Sheets of this kind build a servo rotor's core in two packs, each 16 mm long with one end sheet of another kind, and there are 62 in a motor and so 3,100,000 a year. The shaft is 12.03 mm across, with a keyway 3.55 wide whose floor lies 5.05 from the axis, and must take up to 1.91 N m without backlash; round each pack eight magnets are bonded at an inner radius of 11.95, each spanning 40.5° and 1 mm thick at its edges. To cancel cogging the second pack's magnets must stand 7.5° round from the first's, the rotor should be light for quick starts, and each pack has to leave the press as one piece.

Millions of equal sheets call for a progressive die, in 0.5 mm M400-50A. Four half-shears, 0.25 mm high, lock each sheet into the next, so the die delivers whole packs.

The bore is 12 mm, pressed 0.03 mm tight on the shaft to carry the torque without backlash. The 3.5 mm tongue has play in its keyway and only sets the angle.

Eight ribs, 0.8 mm wide and 0.4 mm high, stand in the 0.94 mm gaps between magnets and place them for bonding. The rib pattern is turned 3.75° from symmetry about the tongue. A pack that is turned over therefore carries its magnets 7.5° round from the other, and one sheet shape serves both rows.

Eight 3 mm holes take away 17 % of the sheet's area, and so of the core's mass.

The part in build123d (millimetres):

```python
"""Rotor lamination."""

from functools import cache
from math import cos, radians, sin
from build123d import *

LAMINATION_T = 0.5
INTERLOCK_D = 1.2
INTERLOCK_H = 0.25
INTERLOCK_FIT = 0.02
POLES = 8
ROW_SKEW = 7.5
CORE_D, CORE_BORE, CORE_HOLE_D, CORE_HOLE_R = 23.8, 12, 3, 8.8
CORE_RIB_W = 0.8
CORE_RIB_H = 0.4
TONGUE_W = 3.5
TONGUE_H = 0.8
STANDING = (Align.CENTER, Align.CENTER, Align.MIN)


def polar(radius, angle):
    return radius * cos(radians(angle)), radius * sin(radians(angle))


def turn(point, angle):
    """A point, with whatever follows its x and y, turned about Z."""
    c, s = cos(radians(angle)), sin(radians(angle))
    return (point[0] * c - point[1] * s, point[0] * s + point[1] * c, *point[2:])


def pinwheel(*points):
    return [turn(p, 90 * k) for k in range(4) for p in points]


def at_height(z, points, flip=False):
    return [Location((x, y, z), (180 * flip, 0, 0)) for x, y in points]


CORE_HOLES = [polar(CORE_HOLE_R, 360 / POLES * k) for k in range(POLES)]
CORE_INTERLOCKS = pinwheel(polar(CORE_HOLE_R, 180 / POLES))
FIRST_RIB = 180 / POLES + ROW_SKEW / 2


def rotor_section():
    """The pattern of ribs between the magnets is turned half the skew from symmetry about the tongue, so that a pack which is turned over gives the second row."""
    with BuildSketch() as section:
        Circle(CORE_D / 2)
        with PolarLocations(CORE_D / 2, POLES, FIRST_RIB):
            RectangleRounded(2 * CORE_RIB_H, CORE_RIB_W, 0.15)
        Circle(CORE_BORE / 2, mode=Mode.SUBTRACT)
        with Locations((0, CORE_BORE / 2)):
            RectangleRounded(TONGUE_W, 2 * TONGUE_H, 0.15)
        with Locations(*CORE_HOLES):
            Circle(CORE_HOLE_D / 2, mode=Mode.SUBTRACT)
    return section.sketch


@cache
def make_rotor_lamination():
    with BuildPart() as lamination:
        extrude(rotor_section(), LAMINATION_T)
        with Locations(*CORE_INTERLOCKS):
            Cylinder(INTERLOCK_D / 2, INTERLOCK_H, align=STANDING, mode=Mode.SUBTRACT)
        with Locations(*at_height(LAMINATION_T, CORE_INTERLOCKS)):
            Cylinder((INTERLOCK_D + INTERLOCK_FIT) / 2, INTERLOCK_H, align=STANDING)
    return lamination.part


result = make_rotor_lamination()
```
